I want the rear drive motor to come out of the robot sideways, without opening the frame. Your part holds it.

The motor is 25 mm across. Its face has two M3 threads 17 mm apart and a 7 mm boss, with two 4.4 mm cooling holes 29 and 36 mm behind it, both 60° anticlockwise from one thread as you look at the face. That face must sit 43 mm inboard of the upright's outer side. The upright is 3 mm thick, with a 28.2 mm hole on the motor's axis and three M3 threads 20 mm from it: one straight up, the others 45° to each side.

Outside the upright runs a bar whose top edge is 4 mm above the axis. It has an open notch there, 29.5 mm wide and 15.5 mm deep below the axis. The gear brings 21 N sideways at peak, 47 mm inboard of the upright's outer side, and 0.5 N m. Ten a year.

The motor needs a long, true tube with a flange at the outer end, so I turn a cup from 6061. The barrel is 28 mm across with a 25.2 mm bore, and slides through the upright with 0.1 mm all round. A 2 mm wall at its inner end takes the motor's two screws, with a 7.1 mm hole for the boss.

The wall of the tube is 1.4 mm. The gear's side load bends it with 21 × 47 = 990 N mm, which comes to under 2 MPa.

A full flange would hit the bar. So the 47 mm disc, 3 mm thick, is milled to an arch that begins 7.5 mm above the axis, 3.5 mm clear of the bar. It keeps all three screws, which go in from outside. Below it only the barrel's ring stays, and that fits the notch.

Two 12 mm vents are drilled opposite each other, 10.5 mm inboard of the upright's outer side, where one of them opens both of the motor's cooling holes. At 15 mm it would reach only 22 to 34 mm behind the motor's face, and the tube would cover the hole at 36 mm. At the vents the tube bears about 2 MPa.

The part in CadQuery (millimetres):

```python
"""Rear cup. With its motor it is a cartridge: pull the motor's plug, slacken the gear's set screw, take out three screws, and it draws out sideways. Here z = 0 is the upright's outer side, z points into the robot and x points up."""

import math
import cadquery as cq

CLEAR = {1.6: 1.8, 3: 3.4, 4: 4.5}
EDGE = 0.3  # lead-in chamfer
BAR_IN = 30
MILL_R = 3.5
MOTOR_FACE = 13
MOTOR_D = 25
MOTOR_BOLTS = 17
CUP_D = 28
CUP_WALL = 2
ARCH, ARCH_BOLTS, ARCH_SCREWS, CUP_VENT = (47, 3, 7.5), 40, (-45, 0, 45), (12, 10.5, 60)  # the rear cup's flange (diameter, thickness, foot), its screws' angles from the top, and the vent (diameter, place, angle)

REAR_CUP_L = MOTOR_FACE + BAR_IN


def turned_cup():
    """The turned piece, with a lead-in on every standing edge."""
    flange_r, bottom, top = ARCH[0] / 2, -ARCH[1], REAR_CUP_L + CUP_WALL
    cup_r, bore_r, end_r = CUP_D / 2, (MOTOR_D + 0.2) / 2, 7.1 / 2
    outside = [
        (flange_r - EDGE, bottom),
        (flange_r, bottom + EDGE),
        (flange_r, -EDGE),
        (flange_r - EDGE, 0),
        (cup_r, 0),
        (cup_r, top - EDGE),
        (cup_r - EDGE, top),
    ]
    bore = [
        (end_r + EDGE, top),
        (end_r, top - EDGE),
        (end_r, REAR_CUP_L + EDGE),
        (end_r + EDGE, REAR_CUP_L),
        (bore_r, REAR_CUP_L),
        (bore_r, bottom + EDGE),
        (bore_r + EDGE, bottom),
    ]
    return cq.Workplane("XZ").polyline(outside + bore).close().revolve(360, (0, 0), (0, 1))


def arch_waste():
    """What is milled off the rear cup's flange, so that the rest stands above the bar."""
    d, thickness, foot = ARCH
    barrel = cq.Workplane("XY").circle(CUP_D / 2).extrude(-thickness)
    return (
        cq.Workplane("XY")
        .center(foot - d / 2, 0)
        .rect(d, 2 * d)
        .extrude(-thickness)
        .cut(barrel)
        .edges("|Z")
        .edges(cq.selectors.BoxSelector((foot - 1, -CUP_D / 2, -thickness), (foot + 1, CUP_D / 2, 0)))
        .fillet(MILL_R)
    )


# cuts both walls; one vent lies over both of the motor's cooling holes, 29 and 36 mm behind its face
vent_angle = math.radians(CUP_VENT[2])
vent = (
    cq.Workplane(cq.Plane((0, 0, CUP_VENT[1]), (0, 0, 1), (math.cos(vent_angle), math.sin(vent_angle), 0)))
    .circle(CUP_VENT[0] / 2)
    .extrude(CUP_D, both=True)
)

result = (
    turned_cup()
    .cut(arch_waste())
    .faces(">Z")
    .workplane(origin=(0, 0, 0))
    .polarArray(MOTOR_BOLTS / 2, 0, 360, 2)
    .hole(CLEAR[3])
    .polarArray(ARCH_BOLTS / 2, ARCH_SCREWS[0], ARCH_SCREWS[-1] - ARCH_SCREWS[0], len(ARCH_SCREWS))
    .hole(CLEAR[3])
    .cut(vent)
)
```
